This is the front half of a toy robot's left hand, with a fixed thumb on the side toward the body. All sizes start at the wrist's axis, in the forearm's lower face. The forearm has a 14.5 mm hole with an O-ring wall of the same bore 6.5 mm inside; the ring is 12 x 1.5 mm. The hand turns 90° each way and must stay put; its rear half carries the stop. A one-piece set of fingers hangs from a 3 mm cross pin, 7 mm outward and 21.5 mm down, which reaches 12.8 mm forward of the joint plane. Its tongue is 3.4 mm thick and reaches 8.5 mm forward. The rear half has a 2.9 mm screw hole 6 mm outward and 10 mm down; at the joint plane it opens into a recess 4.36 mm wide and 1.2 mm deep, which takes the stub on this half's post. The fingers hold up to 20 g. Output is 100,000 a year.

The fingers are captured rather than fastened. A blind 3.1 mm hole takes their pin with 1.1 mm to spare at its end, and a slot 3.64 mm wide holds the tongue, so they can't swing. Closing the rear half traps both, and a single screw into a 5.5 mm post holds the hand together.

At the top is half of a hollow spigot with a 14.3 mm journal and an 18.9 mm flange, which the forearm's shells trap. The groove leaves 1.25 mm for the ring's 1.5 mm cord, enough squeeze to hold a light hand in place.

The thumb is moulded on, in three segments, because a separate one would be a small part that could come off. It is hollow like the palm, whose wall is 1.6 mm, so most of it doesn't sink. The round head on the thumb only suggests a joint. A solid head would be up to 3.3 mm thick with the wall under it, and likely to sink, so it has a core from inside, 3 mm wide and 1.2 mm deep, which leaves about 2 mm. The fingers' round head would be likely to sink too, at about 3 mm thick round the pin's hole. It has a ring-shaped core from inside, close round the hole's 5.6 mm boss, 0.7 mm wide and ending 1.8 mm under the head's face; at 0.9 mm wide it would cut into the hollow's lower end wall. The pin's hole runs on past the pin and leaves 1.8 mm under the head's raised middle, where a hole with only 0.4 mm to spare would leave 2.5 mm. ABS suits the thin shell, and everything draws forward from the joint plane.

The part in CadQuery (millimetres):

```python
"""Left palm front."""

import math
import cadquery as cq

DRAFT, LEAN, END_DRAFT = 0.7, 2, 1  # ribs and bosses, shell sides, shell ends
PLAY = 0.2  # between mouldings that run on each other
PILOT_D, PILOT_DEEP, POST_D = 2.05, 18, 5.5
STUB_D, STUB_H = 4.2, 1.2  # each post pilots in its well
PEG_HOLE = 3.1
DEEP = 50  # reaches through any half shell
SMALL_RING = 12
RING_CORD = 1.5
RING_GLAND = 1.25
FLANGE_FROM, FLANGE_TO, RING_AT, SPIGOT_LONG = 2.5, 4.5, 6.5, 9
PALM = ((-27, 1.5, 11.5, 12, 12, 4), (-22, -1, 15, 13.5, 13.5, 4), (-15, -4, 15.5, 13.5, 13.5, 4), (-9, -9.5, 14.5, 13, 13, 4), (-0.3, -11, 13.5, 12.5, 12.5, 4))
PALM_WALL, PALM_SCREW = 1.6, (6, -10)
HAND_PLATE = ((4, -20), (18, -20), (18, -2), (-1, -2))
KNUCKLE, KNUCKLE_D, KNUCKLE_H = (7, -21.5), 9.4, 14.8
THUMB_PIVOT = (-16.3, -5)
THUMB = ((((-19.8, -9, 3), (-4.5, -9), (-4.5, -1.4), (-19.8, -1.4, 3)), 5.5),  # each segment with its half thickness
         (((-19, -22), (-12, -22), (-10.5, -10.5), (-12.5, -7), (-17, -7), (-19.3, -12)), 4.7),
         (((-19.8, -25, 1), (-11, -32.3, 1), (-5.5, -27, 1), (-8.5, -22, 2), (-16.5, -19, 1)), 6))
TONGUE_T = 3.4
TONGUE_W = 17


def tan(angle):
    return math.tan(math.radians(angle))


def outline(corners, h, grow=0):
    """A closed outline through corners (u, v, radius), counterclockwise and convex, grown outward, at height h."""
    spots = [cq.Vector(*c[:2]) for c in corners]
    ends = []
    for k, corner in enumerate(corners):
        a, b = (spots[k] - spots[k - 1]).normalized(), (spots[(k + 1) % len(spots)] - spots[k]).normalized()
        turn = a.getAngle(b)
        tip = spots[k] + cq.Vector(a.y + b.y, -a.x - b.x) * (grow / (1 + a.dot(b)))
        if len(corner) > 2:
            radius = max(corner[2] + grow, 0.1)
            leg = radius * math.tan(turn / 2)
            ends.append((tip - a * leg, tip + (b - a).normalized() * (radius * (1 / math.cos(turn / 2) - 1)), tip + b * leg))
        else:
            ends.append((tip,))
    pen = cq.Workplane("XZ", origin=(0, -h, 0)).moveTo(ends[0][0].x, ends[0][0].y)
    for here, there in zip(ends, ends[1:] + ends[:1]):
        if len(here) > 1:
            pen = pen.threePointArc((here[1].x, here[1].y), (here[2].x, here[2].y))
        pen = pen.lineTo(there[0].x, there[0].y)
    return pen.close().val()


def slab(corners, h0, h1, draft=DRAFT, grow=0):
    """A drafted extrusion: the outline at h0, growing by the draft on its way to h1."""
    wires = [outline(corners, h0, grow), outline(corners, h1, grow + abs(h1 - h0) * tan(draft))]
    return cq.Workplane(obj=cq.Solid.makeLoft(wires, True))


def peg(spot, d, h0, h1, draft=DRAFT):
    """A drafted cylinder: d across at h0, growing by the draft on its way to h1."""
    long = abs(h1 - h0)
    return cq.Workplane(obj=cq.Solid.makeCone(d / 2, d / 2 + long * tan(draft), long, cq.Vector(spot[0], -h0, spot[1]), cq.Vector(0, h0 - h1, 0)))


def eased(rows):
    """Close rows on curves that pass through the given ones and never overshoot them."""
    steps = [math.hypot(b[0] - a[0], max(abs(q - p) for p, q in zip(a[1:5], b[1:5]))) for a, b in zip(rows, rows[1:])]
    rates = [[(q - p) / h for p, q in zip(a, b)] for a, b, h in zip(rows, rows[1:], steps)]
    slopes = [rates[0], *([2 * p * q / (p + q) if p * q > 0 else 0 for p, q in zip(a, b)] for a, b in zip(rates, rates[1:])), rates[-1]]
    out = []
    for k, h in enumerate(steps):
        for t in (i / round(h * 5) for i in range(round(h * 5))):
            out.append([(1 + 2 * t) * (1 - t) ** 2 * a + t * (1 - t) ** 2 * h * p + t * t * (3 - 2 * t) * b + t * t * (t - 1) * h * q
                        for a, b, p, q in zip(rows[k], rows[k + 1], slopes[k], slopes[k + 1])])
    return [*out, list(rows[-1])]


def spaced(points, lengths, count):
    """Points at equal steps along a chain whose links have the given lengths."""
    run = [0]
    for length in lengths:
        run.append(run[-1] + length)
    out = []
    for s in (run[-1] * k / count for k in range(count + 1)):
        k = next((i for i, r in enumerate(run) if r > s), len(run) - 1)
        out.append([p + (q - p) * (s - run[k - 1]) / (run[k] - run[k - 1]) for p, q in zip(points[k - 1], points[k])])
    return out


def stations(rows, wall):
    """Evenly spaced rows of the surface that lies a wall's thickness inside the given one."""
    close = eased(rows)
    if wall:
        low, high = close[0][0] + max(wall, 0), close[-1][0] - max(wall, 0)
        first, last = (min(close, key=lambda r: abs(r[0] - v)) for v in (low, high))
        inner, pick = [], min if wall > 0 else max
        for r in ([low, *first[1:]], *(r for r in close if low + 0.02 < r[0] < high - 0.02), [high, *last[1:]]):
            near = [(q, math.copysign(math.sqrt(wall ** 2 - (q[0] - r[0]) ** 2), wall)) for q in close if abs(q[0] - r[0]) < abs(wall)]
            inner.append([r[0], *(way * pick(way * q[i] - t for q, t in near) for i, way in ((1, -1), (2, 1), (3, 1), (4, 1))), *r[5:]])
        close = [r for r in inner if min((r[2] - r[1]) / 2, r[3], r[4]) > 1.5]
    lengths = [math.hypot(b[0] - a[0], max(abs(q - p) for p, q in zip(a[1:5], b[1:5]))) for a, b in zip(close, close[1:])]
    return spaced(close, lengths, min(max(round(sum(lengths) / 3.6), 10), 26))


def arch(row, past, lean):
    """Points (u, h) over the front half of a section, which is a superellipse that leans in by the draft, and its end tangents."""
    _, u0, u1, high, _, n = row
    middle, half, power = (u0 + u1) / 2, (u1 - u0) / 2, 2 / n
    inward = min(tan(lean) * high, 0.5 * half)
    fine = [(u1 + past * inward / high, -past)]
    for k in range(201):
        c, s = math.cos(k * math.pi / 200), math.sin(k * math.pi / 200) * (0 < k < 200)
        fine.append((middle + (half - inward * s ** power) * math.copysign(abs(c) ** power, c), high * s ** power))
    fine.append((u0 - past * inward / high, -past))
    lengths = [math.dist(a, b) for a, b in zip(fine, fine[1:])]
    pace = sum(lengths) / 16 / math.hypot(inward, high)
    return spaced(fine, lengths, 16), [(-inward * pace, way * high * pace) for way in (1, -1)]


def body(rows, wall=0):
    """A smooth loft through rows, a wall's thickness inside them: the front half and a little past the parting plane."""
    laid, wires = stations(rows, wall), []
    for k, row in enumerate(laid):
        t = (row[0] - laid[0][0]) / (laid[-1][0] - laid[0][0])
        shear = tan(END_DRAFT) * (1 - 2 * t)
        before, after = laid[max(k - 1, 0)], laid[min(k + 1, len(laid) - 1)]
        steep = min(math.hypot(1, max(abs(after[i] - before[i]) for i in (1, 2)) / (after[0] - before[0])), 2)
        spots, tangents = arch(row, 0.5 + 0.2 * wall, LEAN * steep)
        points = [cq.Vector(u, -h, row[0] + shear * h) for u, h in spots]
        curve = cq.Edge.makeSpline(points, [cq.Vector(u, -h, shear * h) for u, h in tangents], parameters=list(range(17)), scale=False)
        wires.append(cq.Wire.assembleEdges([curve, cq.Edge.makeLine(points[-1], points[0])]))
    return cq.Workplane(obj=cq.Solid.makeLoft(wires))


def post(spot):
    """A screw post with its pilot hole, from the parting plane to the wall."""
    return peg(spot, POST_D, 0, DEEP).cut(peg(spot, PILOT_D, 0, PILOT_DEEP, -0.6))


def stub(spot):
    """The post's pilot, with a lead-in outside."""
    r, hole = STUB_D / 2, PILOT_D / 2
    corners = [(hole, 0), (r, 0), (r, STUB_H - 0.3), (r - 0.2, STUB_H), (hole, STUB_H)]
    return cq.Workplane("XY", origin=(spot[0], 0, spot[1])).polyline(corners).close().revolve(360, (0, 0), (0, 1))


def rivet_head(spot, d, high):
    corners = [(0, high - 4), (d / 2 + 0.1, high - 4), (d / 2, high - 0.5), (d / 2 - 0.5, high), (d * 0.3, high), (d * 0.24, high + 0.6), (0, high + 0.9)]
    return cq.Workplane("XY", origin=(spot[0], 0, spot[1])).polyline([(r, -h) for r, h in corners]).close().revolve(360, (0, 0), (0, 1))


def spigot(ring):
    """Journal, flange and O-ring groove about the wrist axis."""
    seat = ring / 2 + RING_GLAND
    journal, flange, groove, lip = seat - PLAY / 2, seat + 2.2, ring / 2, RING_CORD * 2 / 3
    corners = [(0, -1.5), (journal, -1.5), (journal, FLANGE_FROM - 0.1), (flange, FLANGE_FROM + 0.1), (flange, FLANGE_TO - 0.1), (journal, FLANGE_TO + 0.1), (journal, RING_AT - lip - 0.1),
               (groove, RING_AT - lip), (groove, RING_AT + lip), (journal, RING_AT + lip + 0.1), (journal, SPIGOT_LONG - 0.5), (journal - 0.5, SPIGOT_LONG - 0.1), (0, SPIGOT_LONG + 0.3)]
    return cq.Workplane("YZ").polyline(corners).close().revolve(360, (0, 0), (0, 1))


def palm_room():
    room = body(PALM, PALM_WALL)
    for corners, high in THUMB:
        room = room.union(slab(corners, -1.5, high - PALM_WALL, draft=-3, grow=-PALM_WALL * 0.9))
    spigot_bore = SMALL_RING - 3.2
    bore = cq.Workplane(cq.Plane((0, 0, -4), (0, 1, 0), (0, 0, 1))).circle(spigot_bore / 2).extrude(SPIGOT_LONG + 5)
    return room.union(bore)


def finger_slot():
    u, half = KNUCKLE[0] - 0.2, TONGUE_T / 2 + 0.12
    return slab(((u - half, -29), (u + half, -29), (u + half, -24), (u - half, -24)), TONGUE_W / 2 + 0.1, -1)


def palm_shell():
    """The front half without its boss."""
    shell = body(PALM)
    shell = shell.union(body(PALM, -0.6).intersect(slab(HAND_PLATE, -2, DEEP, draft=-DRAFT)))  # raised panel
    for corners, high in THUMB:
        shell = shell.union(slab(corners, -1, high, draft=-3))
    for spot, d, high in ((KNUCKLE, KNUCKLE_D, KNUCKLE_H), (THUMB_PIVOT, 6, 6.3)):  # rivet heads of the moulded joints
        shell = shell.union(rivet_head(spot, d, high))
    shell = shell.union(spigot(SMALL_RING))
    room = (
        palm_room()
        .union(peg(THUMB_PIVOT, 3, THUMB[0][1] + 1.2 - PALM_WALL, 3))  # these thin the rivet heads from inside, against sink marks
        .union(peg(KNUCKLE, 7, KNUCKLE_H - 1.8, 9))
        .cut(peg(KNUCKLE, 5.6, TONGUE_W / 2 + 0.1, DEEP))
    )
    pin = cq.Workplane("XZ", origin=(KNUCKLE[0], 0, KNUCKLE[1])).circle(PEG_HOLE / 2).extrude(KNUCKLE_H - 0.9)
    back = cq.Workplane("XZ").rect(2 * DEEP, 2 * DEEP).extrude(-DEEP)
    return shell.cut(room).cut(finger_slot()).cut(pin).cut(back)  # the pin's hole thins the head's middle


boss = post(PALM_SCREW).intersect(body(PALM, PALM_WALL / 2))
result = palm_shell().union(boss).union(stub(PALM_SCREW))
```
